Four ceramic circuits share 1200 A in a half-bridge module. On each, this conductor collects 300 A from the upper chips' wires, passes it to the output busbar and carries the lower chips.

Positions in mm from the middle of the ceramic, which is 52 x 40 with 0.3 of copper underneath:
- Lower chips at x -5.6 and -15.2: IGBTs 9 x 12 at y -5.7, 325 W each; diodes 9 x 7.4 at y 4.6.
- Upper wires land at y -14.3, x 2 to 19.
- Busbar foot: x -9.4 to -5.4, y -18.6 to -12.6.
- Other copper: plus from x 0.5, y -12.2; minus from y 9.8; signal tracks beyond x ±21.3.
- Sensor pads, on one circuit only: left of x -14.9, below y -13.7.

Keep 1 mm from copper and ceramic edges, 1.5 mm from sensor pads. All lies under gel. 200,000 a year.

One piece of copper has to carry the lower chips, take the upper chips' wires and reach the busbar foot, so it becomes a field with a strip along the front edge.

The field is 19.8 x 21 mm and leaves 0.5 to 0.6 mm round the chips. The strip is 5.8 mm wide. At 300 A it carries 300 / (5.8 x 0.3) = 172 A/mm², far too much for a free bar. Here it makes only about 0.2 W/mm², against 3 W/mm² under an IGBT, and the ceramic takes that away.

I blank it from 0.3 mm oxygen-free copper and bond it to the ceramic in a pocketed furnace jig. A jig can set the 1 mm gaps, so no etching is needed. The thickness matches the copper underneath, which limits bowing as the ceramic cools.

The front left corner is cut away for the sensor pads. Only one circuit has them, but all four use the same blank.

CAD program (FreeCAD, mm):

```python
"""Output track."""

import FreeCAD as App
import Part
from FreeCAD import Vector

SUBSTRATE_W = 52
SUBSTRATE_L = 40
COPPER_T = 0.3
BARE_RIM, GAP, TRACK_R = 1, 1, 0.4
COPPER_X, COPPER_Y = SUBSTRATE_W / 2 - BARE_RIM, SUBSTRATE_L / 2 - BARE_RIM
RAIL_W, RAIL_PITCH = 1.5, 2.2  # gate and sense tracks
GATE_X = COPPER_X - RAIL_W / 2
SENSE_X = GATE_X - RAIL_PITCH
FIELD_X, FIELD_Y = SENSE_X - RAIL_W / 2 - GAP, 10.5  # the copper under the chips
SWITCH_Y = -1.7  # the middle of the chips' fields; set forward, to leave room on the minus copper for a busbar's foot beside the lower chips' wires
FIELD_FRONT, FIELD_BACK = SWITCH_Y - FIELD_Y, SWITCH_Y + FIELD_Y
NTC_X = -17.6
NTC_PAD_W = 2.2
NTC_PITCH = 3.2
NTC_PAD_XS = [NTC_X - NTC_PITCH / 2, NTC_X + NTC_PITCH / 2]
NOTCH_X = NTC_PAD_XS[1] + NTC_PAD_W / 2 + 1.5 * GAP
OUTPUT_TRACK = [(NOTCH_X, -COPPER_Y), (FIELD_X, -COPPER_Y), (FIELD_X, FIELD_FRONT - GAP), (-GAP / 2, FIELD_FRONT - GAP),
                (-GAP / 2, FIELD_BACK), (-FIELD_X, FIELD_BACK), (-FIELD_X, FIELD_FRONT), (NOTCH_X, FIELD_FRONT)]
corners = OUTPUT_TRACK
thickness = COPPER_T
radius = TRACK_R

plan = Part.makePolygon([Vector(x, y, 0) for x, y in corners + corners[:1]])
flat = Part.Face(plan).extrude(Vector(0, 0, thickness))
upright_edges = [e for e in flat.Edges if abs(e.CenterOfMass.z - thickness / 2) < 1e-6]
flat = flat.makeFillet(radius, upright_edges)

result = flat
Part.show(result)
```
